- Sits under a chamber lid, between a clamping nut and a silicone gasket, and passes the nut's force to the gasket without dragging it round.
- Centred on a stem with a 12.5 mm shank and an M12 thread below. It must slide freely over both.
- Nut side: a round contact face, 16.6 mm outside. Depending on the lid, its inner edge is 14.4 or 12.8 mm across.
- Gasket side: a ring 20 mm outside, 11.5 mm inside and 3 mm thick, squeezed by 20% against a lid with a 13 mm hole.
- Clamping force is about 370 N. A person leaning on a valve handle adds a tilting moment of up to 10.3 N m.
- It is inside the chamber, in resin vapour at down to 20 mbar absolute, -20 to +60 °C.
- One per product: 20,000 a year.

With its recess toward the lid, the nut touches only a ring 1.1 mm wide. Turned directly on silicone, that edge would cut and twist the gasket, so a flat steel ring goes between.

It is blanked from 1.5 mm sheet in one stroke and tumbled to take off the burr. 304 stainless doesn't rust in the chamber.

The outside is 24 mm. Silicone keeps its volume, so a 20% squeeze can spread the 20 mm gasket to at most 22.2 mm, still fully covered.

The 12.6 mm bore slides on the 12.5 mm shank with 0.1 mm to spare.

Spread like that, the gasket extends 2.8 mm beyond the nut's face, and the washer must carry that overhang. Clamping gives 370 ÷ 254 mm² = 1.5 MPa, and the tilt adds up to 10,250 ÷ 948 mm³ = 11 MPa at the rim. Bending is then 12.5 × 2.8² ÷ 2 ÷ 0.375 = 131 MPa, so 1.5 mm stays flat.

The part in build123d (millimetres):

```python
"""Lid washer."""

from build123d import *

WASHER_D = 24
WASHER_BORE = 12.6
WASHER_T = 1.5


def turned(outline, axis=Axis.Z, mode=Mode.ADD, blends=(), radius=1):
    """Revolves an outline, closed to its axis, into the part being built; blends are the corners to round."""
    plane = Plane.YX if axis == Axis.X else Plane.XY if axis == Axis.Y else Plane.XZ
    ends = [(0, at) for d, at in (outline[-1], outline[0]) if d]
    with BuildSketch(plane) as half:
        Polygon(*[(d / 2, at) for d, at in outline], *ends, align=None)
        for d, at in blends:
            fillet(half.vertices().sort_by_distance((d / 2, at))[0], radius)
    revolve(half.sketch, axis, mode=mode)


outside = WASHER_D
bore = WASHER_BORE
height = WASHER_T

with BuildPart() as part:
    turned([(outside, 0), (outside, height)])
    Hole(bore / 2)

result = part.part
```
